A power supply's steel cover has to touch the roof of its bay at four points, to earth the case each time the module is pushed in. Design the contact piece that sits under the cover.

The cover is 0.8 mm thick, with its top at z 40. It has four windows, 13 long (x 44.5–57.5) and 6 wide, centred at y 25.6, 33.8, 43.2 and 51.4. Two collars of 3.8 mm outside diameter stand down from it at x 62.3, y 31 and 46.

The bay's roof slides along x and may press the contacts flush with z 40. They should stand at least 1 mm proud when free, push with less than 3 N each, and not snag. A live heat sink begins at x 49, with its top at z 35.6; stay 2 mm from it when pressed. Thin insulating film below will yield. Indoor air, up to 70 °C. Quantity: 100,000 a year.

Four contacts on two collars suggest one comb: a bar 8 mm wide on the collars, and a finger 4.4 mm wide through each window. It is stamped from 0.15 mm stainless 301 spring strip in a progressive die, with the bends across the grain.

Each finger bows up to 1.3 mm above the cover. Both flanks slope, so the roof rides over them in either direction. The free tip runs 1 mm under the window's front edge, where nothing can catch it.

Pressed flush, a finger clamped at the bar's edge pushes with 3 × 235 × 1.33 / 7.3³ = 2.4 N. Its tip then dips about 3 mm, ahead of the live sink, and by estimate stays about 2.5 mm from it.

The stress in that stiffest case is about 1,070 MPa, close to what hard 301 bears. The bar will flex and lower it, but permanent set has to be tested. Bend radii of 0.8 mm, over five thicknesses, avoid cracks.

The part in CadQuery (millimetres):

```python
"""Ground spring."""

import math

import cadquery as cq

HEIGHT = 40
T = 0.8  # sheet
SPRING_T, SPRING_R, SPRING_Y = 0.15, 0.8, 38.5
WINDOW_X = 51
FINGER_YS = [SPRING_Y + side * off for off in (4.7, 12.9) for side in (-1, 1)]
FINGER_W, FINGER_BOW, FINGER_RISE, FINGER_TIP = 4.4, 10.6, 2.2, 43.5
STAKE_X, STAKE_PITCH, STAKE_D = 62.3, 15, 3
STAKES = [(STAKE_X, SPRING_Y + side * STAKE_PITCH / 2) for side in (-1, 1)]
SPRING_BAR_W = 8


def round_bends(sheet, corners, radius):
    """Round the bend edges that pass through the given x, z corners."""
    edges = [
        sheet.edges(cq.selectors.NearestToPointSelector((x, SPRING_Y, z))).val()
        for x, z in corners
    ]
    return sheet.newObject(edges).fillet(radius)


z, bar = HEIGHT - T - SPRING_T / 2, (STAKE_X - SPRING_BAR_W / 2, STAKE_X + SPRING_BAR_W / 2)
low, high = z - SPRING_T / 2, z + SPRING_T / 2
left, right = WINDOW_X - FINGER_BOW / 2, WINDOW_X + FINGER_BOW / 2

# corners of the bent sheet, on the outside and the inside of each bend
slope = math.atan2(FINGER_RISE, FINGER_BOW / 2)
dx = SPRING_T / 2 * math.tan(slope / 2)
dz = SPRING_T / 2 / math.cos(slope)
outer = [(right - dx, low), (WINDOW_X, z + FINGER_RISE + dz), (left + dx, low)]
inner = [(right + dx, high), (WINDOW_X, z + FINGER_RISE - dz), (left - dx, high)]

sheet = (
    cq.Workplane("XZ", origin=(0, SPRING_Y, 0))
    .polyline([
        (bar[1], low), outer[0], inner[1], outer[2], (FINGER_TIP, low),
        (FINGER_TIP, high), inner[2], outer[1], inner[0], (bar[1], high),
    ])
    .close()
    .extrude(20, both=True)
)
sheet = round_bends(sheet, outer, SPRING_R + SPRING_T)
sheet = round_bends(sheet, inner, SPRING_R)

plan = (
    cq.Workplane("XY")
    .pushPoints([(STAKE_X, SPRING_Y)])
    .rect(SPRING_BAR_W, max(FINGER_YS) - min(FINGER_YS) + FINGER_W)
    .extrude(2 * HEIGHT)
)
fingers = (
    cq.Workplane("XY")
    .pushPoints([((FINGER_TIP + bar[0]) / 2, y) for y in FINGER_YS])
    .rect(bar[0] - FINGER_TIP, FINGER_W)
    .extrude(2 * HEIGHT)
)
stake_holes = (
    cq.Workplane("XY")
    .pushPoints(STAKES)
    .circle((STAKE_D + T + 0.1) / 2)
    .extrude(2 * HEIGHT)
)
plan = plan.union(fingers).edges("|Z").fillet(0.5).cut(stake_holes)

result = sheet.intersect(plan)
```
